A sealing head clamps band once in each turn of its camshaft, and this cam lifts the clamp. The shaft is 17 mm with a 5 mm key; seen from the right it turns anticlockwise, and at home the key points to 3 o'clock. A hardened track roller, 17 mm in diameter and 7 mm wide, rides at 12 o'clock with its centre 36.5 mm from the shaft's axis at rest. It must rise 6.2 mm between 50° and 90° of the turn, stay up until 238° and be down by 280°, pressing with up to 600 N. A neighbouring arm swings 4.3 mm to one side of the cam's mid-plane. The cam is the second of six, stacked with 8.4 mm spacers against a shoulder of the shaft, with arms between them. Dust gets in, nobody will oil it often, and 1,500 are wanted yearly.

The roller's rest position gives a base radius of 36.5 − 8.5 = 28 mm, and the lift a top radius of 34.2 mm. Both dwells are concentric arcs. Each flank is two arcs that meet tangentially, so the roller starts and stops without a knock and a cutter can follow the outline.

The cam is 5.6 mm thick, which leaves 4.3 − 2.8 = 1.5 mm to the arm. On the upper dwell the contact pressure is √(600 × 115,000 × 0.147 / (π × 5.6)) = 760 MPa. It peaks just before, where the rising flank rounds into the dwell with a radius of 13.5 mm: √(600 × 115,000 × 0.192 / (π × 5.6)) = 870 MPa. Mild steel would indent, so it is 16MnCr5, case hardened.

It is cut from 6 mm plate, milled, broached for the key and hardened. Then the bore is ground to 17.03 mm and both faces to thickness, since rolled plate varies too much, added up over the stack, to keep the gaps beside the arms. Two 6.6 mm holes go through the web.

CAD program (CadQuery, mm):

```python
"""Holding cam."""

from math import cos, radians, sin, sqrt
import cadquery as cq


def polar(r, angle):
    return r * cos(radians(angle)), r * sin(radians(angle))


KEY = 5
KEYWAY = 10.8
CAM_R = 28
CAM_T = 5.6
CAM_BORE = 17.03
CAM_HOLES = [(0, 19), (0, -19)]
PLAY = 0.04
DROP = 9
BITE = 0.2
PAD_H = 3
HOLD_LIFT = DROP - PAD_H + BITE

# where the follower stands, and (degrees of the cycle, lift)
follower, timing = 90, [(50, 0), (90, HOLD_LIFT), (238, HOLD_LIFT), (280, 0)]
rise, top, fall, rest = [follower - turn for turn, lift in timing]
top_r = CAM_R + HOLD_LIFT
middle_r = sqrt(CAM_R * top_r)

cam = (
    cq.Workplane("XY")
    .moveTo(*polar(top_r, top))
    .threePointArc(polar(top_r, (top + fall) / 2), polar(top_r, fall))
    .tangentArcPoint(polar(middle_r, (fall + rest) / 2), relative=False)
    .tangentArcPoint(polar(CAM_R, rest), relative=False)
    .threePointArc(polar(CAM_R, (rest + rise - 360) / 2), polar(CAM_R, rise))
    .tangentArcPoint(polar(middle_r, (rise + top) / 2), relative=False)
    .tangentArcPoint(polar(top_r, top), relative=False)
    .close()
    .pushPoints(CAM_HOLES)
    .circle(6.6 / 2)
    .extrude(CAM_T / 2, both=True)
)

keyed_bore = (
    cq.Workplane("XY")
    .circle(CAM_BORE / 2)
    .extrude(CAM_T, both=True)
    .union(cq.Workplane("XY").box(KEYWAY, KEY + PLAY, 2 * CAM_T, centered=(False, True, True)))
)

result = cam.cut(keyed_bore)
```
